- Two of these go into each motor, so 20,000 a year. Each lies on one end of a stator core and keeps the winding off the steel.
- The core has 18 teeth, 4.6 mm wide, the first at 10 degrees. The slots' floors are 19.8 mm from the axis, and the tooth tips begin at 36.4 mm.
- Slot films, 0.2 mm thick, line the slots and stand 0.5 mm above the core's end.
- The core has three 2 mm holes, 18.5 mm from the axis, at 30, 150 and 270 degrees.
- A flange of 17 mm radius stands inside the piece at one end of the core.
- Each tooth gets 24 turns of 1.06 mm wire in three layers, wound under tension. The outermost turn is centred 35.2 mm from the axis.
- Magnets turn past at a radius of 38.5 mm.
- Winding temperature: about 95 C, higher for short times.

The wire pulls hard over the tooth ends while the winding runs hot, so I mould the piece in glass-filled nylon, PA6-GF30. One shape serves both ends, because the peg pattern still fits when it is turned over.

A ring from 17.2 to 19.8 mm radius clears the flange and stays inside the slot films. From it a saddle runs out along each tooth. It is exactly as wide as the tooth, so it fits between the films, and its top is a half round of 2.3 mm radius. The wire bends over that without a sharp edge. The saddle is 3 mm high, which lifts the wire over the films' ends.

At each tip a guard, 8 wide, 1.2 thick and 6 high, keeps the turns from sliding outward. Its corners reach 37.8 mm, clear of the magnets. Guards have 1 degree of draft. The underside is flat for the parting, and three tapered 1.8 mm pegs locate the piece.

The model, in CadQuery:

```python
"""End insulator."""

import math
import cadquery as cq

TEETH = 18
TOOTH_PITCH = 360 / TEETH
TOOTH_START = TOOTH_PITCH / 2
TOOTH_W = 4.6
TIP_UNDER = 36.4
PEG_AT = 18.5
PEG_D = 1.8
PEG_L = 1.5
PEG_ANGLES = (30, 150, 270)
LINER_T = 0.2
LINER_PROUD = 0.5
CAP_RING_IN, CAP_RING_OUT, CAP_RING_H = 17.2, 19.8, 1.2
GUARD_W, GUARD_T, GUARD_H, GUARD_DRAFT = 8, 1.2, 6, 1


def polar(r, angle):
    return r * math.cos(math.radians(angle)), r * math.sin(math.radians(angle))


def make_end_insulator():
    """Lies on an end of the stack, between the liners' ends: a half-round saddle on each tooth for the wire, and a guard at its tip."""
    saddle_from, foot = CAP_RING_OUT - 0.2, LINER_PROUD + LINER_T
    saddle = (
        cq.Workplane("YZ")
        .workplane(offset=saddle_from)
        .moveTo(-TOOTH_W / 2, 0)
        .lineTo(-TOOTH_W / 2, foot)
        .threePointArc((0, foot + TOOTH_W / 2), (TOOTH_W / 2, foot))
        .lineTo(TOOTH_W / 2, 0)
        .close()
        .extrude(TIP_UNDER + GUARD_T / 2 - saddle_from)
        .val()
    )
    guards = (
        cq.Workplane("XY")
        .polarArray(TIP_UNDER + GUARD_T / 2, TOOTH_START, 360, TEETH)
        .rect(GUARD_T, GUARD_W)
        .extrude(GUARD_H, taper=GUARD_DRAFT)
    )
    peg = cq.Solid.makeCone(PEG_D / 2 - 0.1, PEG_D / 2, PEG_L, pnt=cq.Vector(0, 0, -PEG_L))
    pegs = (
        cq.Workplane("XY")
        .pushPoints([polar(PEG_AT, a) for a in PEG_ANGLES])
        .eachpoint(lambda loc: peg.moved(loc), combine=True)
    )
    return (
        cq.Workplane("XY")
        .circle(CAP_RING_OUT)
        .circle(CAP_RING_IN)
        .extrude(CAP_RING_H)
        .polarArray(0, TOOTH_START, 360, TEETH)
        .eachpoint(lambda loc: saddle.moved(loc), combine=True)
        .union(guards)
        .union(pegs)
    )


result = make_end_insulator()
```
